- Job: floor of the control box on a robot's moving carriage; holds its contents and the hood.
- Datum: top of the carriage plate, whose rear edge is at y 97. M5 threads at x 106, 235, 320, y 80.
- A beam fills x 16 to 81 up to y 100. A gearhead hangs 7 mm above the plate over x 137 to 227, up to y 153.
- Hood: inside faces at x 6.5, 349.5 and y 318.5, with side screws at y 125 and 250, z 19.
- Cable chain: enters through the right side, 80 mm wide, centred on y 190; two M4 at x 305, y 190 ± 8.
- Contents: valves on four M4 (72 ± 48, 262 ± 20), ejectors on M3 (98 and 122, 160 ± 28), board on M3 (282 ± 49, 275 ± 35), M18 switch at (320, 122), earth stud at (60, 150).
- About 12 kg, accelerated sideways. 300 a year.

The floor is held along one edge and overhangs the carriage plate by 219 mm. About 12 kg sits some 110 mm behind the plate's edge, or 13 N m. Across 256 mm of flat 4 mm steel that is 13,000 / (256 × 4² / 6) = 19 MPa.

The gearhead allows at most 7 mm; 4 mm leaves a 3 mm gap. The same thickness takes M3 and M4 threads directly, so valves, ejectors, board and chain need no nuts underneath.

I laser-cut the sheet and bend up both sides to 30 mm. These walls stiffen the overhang and take the hood's screws in threads of their own. The right wall is interrupted for 92 mm where the chain comes in.

One front corner is cut away round the beam, with 4 mm of clearance. The walls stand 0.5 mm inside the hood, so it slips over them. The sheet is powder-coated, but the face under the earth stud is masked: the stud must bear on bare steel, or the floor is not earthed.

The model, in build123d:

```python
"""Box floor."""

import math
from build123d import *

def grid(us, vs):
    return [(u, v) for u in us for v in vs]


def pair(half, middle=0):
    return [middle - half, middle + half]


def shifted(points, by):
    return [(u + by[0], v + by[1]) for u, v in points]


CLEAR = {3: 3.4, 4: 4.5, 5: 5.5, 6: 6.6, 8: 9, 10: 11, 12: 13.5, 20: 22}  # ISO 273, medium
SKIN = 1.5
BRACKET_T = 4
TRAY_Y = (140, 240)
FLOOR_EARTH = (60, 150)
BOX_X = (5, 351)
BOX_Y = (-100, 320)
FLOOR_T, HOOD_PLAY = BRACKET_T, 0.5
FLOOR_SCREWS = grid((106, 235, 320), [80])
HOOD_SCREWS = grid((125, 250), [19])  # far enough from the hood's welded ends for its side walls to spring in by HOOD_PLAY
VALVES_AT, VALVE_SCREWS = (72, 262), grid(pair(48), pair(20))
EJECTORS_AT, EJECTOR_SCREWS = grid((98, 122), [160]), grid([0], pair(28))
BOARD_AT = (282, 275)
BOARD_HOLES = grid(pair(49), pair(35))
AREA_SWITCH = (320, 122)
BARREL_HOLE = 18.5
TRAVERSE_CHAIN = dict(pitch=52, h=46, w=80, r=133, links=27, fixed=890, moving=345, seat=1)
CHAIN_END_L = 48
CHAIN_SCREWS = grid([8 - CHAIN_END_L], pair(8))
TRAVERSE_CHAIN_Y = sum(TRAY_Y) / 2
WAY = {"x": Vector(1, 0, 0), "y": Vector(0, 1, 0), "z": Vector(0, 0, 1)}
ACROSS = {"x": Plane.YZ, "y": Plane.XZ, "z": Plane.XY}


def outline(corners):
    """A face through corners (u, v) or (u, v, radius)."""
    points, ends, edges = [Vector(c[0], c[1]) for c in corners], [], []
    for k, (corner, p) in enumerate(zip(corners, points)):
        if len(corner) == 2 or not corner[2]:
            ends.append((p, p, None))
            continue
        a, b = (points[k - 1] - p).normalized(), (points[(k + 1) % len(points)] - p).normalized()
        half = math.acos(a.dot(b)) / 2
        leg = corner[2] / math.tan(half)
        ends.append((p + a * leg, p + b * leg, p + (a + b).normalized() * (corner[2] / math.sin(half) - corner[2])))
    for (start, end, crown), following in zip(ends, ends[1:] + ends[:1]):
        if crown is not None:
            edges.append(Edge.make_three_point_arc(start, crown, end))
        if (following[0] - end).length > 1e-6:
            edges.append(Edge.make_line(end, following[0]))
    face = Face(Wire(edges))
    return face if face.normal_at().Z > 0 else -face


def disc(d, at=(0, 0)):
    return Face(Wire.make_circle(d / 2, Plane((*at, 0))))


def pad(sketch, axis, start, end, mode=Mode.ADD):
    """Extrudes one face or several along an axis."""
    faces = [Pos(WAY[axis] * min(start, end)) * (ACROSS[axis] * f) for f in (sketch if isinstance(sketch, list) else [sketch])]
    extrude(faces, abs(end - start), dir=WAY[axis], mode=mode)


def pocket(sketch, axis, start, end):
    pad(sketch, axis, start, end, Mode.SUBTRACT)


def holes(d, points, axis, start, end):
    pocket([disc(d, p) for p in points], axis, start, end)


def flange(plane, a, b, t, shape):
    """Bends the edge a to b of a sheet up by 90 degrees, at a radius of t. The sheet lies on the plane, to the right of the edge.
    shape: the flange's flat length, or its corners from b back to a (along the edge, away from it). Gives the flange's plane."""
    start, end = plane.from_local_coords(a), plane.from_local_coords(b)
    along, up, length = (end - start).normalized(), plane.z_dir, (end - start).length
    out = up.cross(along)
    revolve(Face(Wire.make_polygon([start, end, end + up * t, start + up * t])), Axis(start + up * 2 * t, along), 90)
    wall = Plane(start + (up + out) * 2 * t, along, -out)
    corners = shape if isinstance(shape, list) else [(length, shape, t), (0, shape, t)]
    extrude(wall * outline([(0, 0), (length, 0), *corners]), t, dir=wall.z_dir)
    return wall


(x0, x1), y1, bend = (BOX_X[0] + SKIN + HOOD_PLAY, BOX_X[1] - SKIN - HOOD_PLAY), BOX_Y[1] - 4, 2 * FLOOR_T
with BuildPart() as p:
    gate = pair(TRAVERSE_CHAIN["w"] / 2 + 6, TRAVERSE_CHAIN_Y)
    pad(outline([(85, 64), (x1 - bend, 64), (x1 - bend, gate[0]), (x1 - 12, gate[0]), (x1 - 12, gate[1]), (x1 - bend, gate[1]),
                 (x1 - bend, y1), (x0 + bend, y1), (x0 + bend, 104), (85, 104)]), "z", 0, FLOOR_T)
    for a, b in (((x0 + bend, 104), (x0 + bend, y1)), ((x1 - bend, y1), (x1 - bend, gate[1])), ((x1 - bend, gate[0]), (x1 - bend, 64))):
        flange(Plane.XY, a, b, FLOOR_T, 22)
    through = ("z", 0, FLOOR_T)
    holes(CLEAR[5], FLOOR_SCREWS + [FLOOR_EARTH], *through)
    holes(BARREL_HOLE, [AREA_SWITCH], *through)
    holes(4, shifted(VALVE_SCREWS, VALVES_AT) + shifted(CHAIN_SCREWS, (TRAVERSE_CHAIN["moving"], TRAVERSE_CHAIN_Y)), *through)
    holes(3, shifted(BOARD_HOLES, BOARD_AT) + [s for at in EJECTORS_AT for s in shifted(EJECTOR_SCREWS, at)], *through)
    holes(4, HOOD_SCREWS, "x", *BOX_X)

result = p.part
```
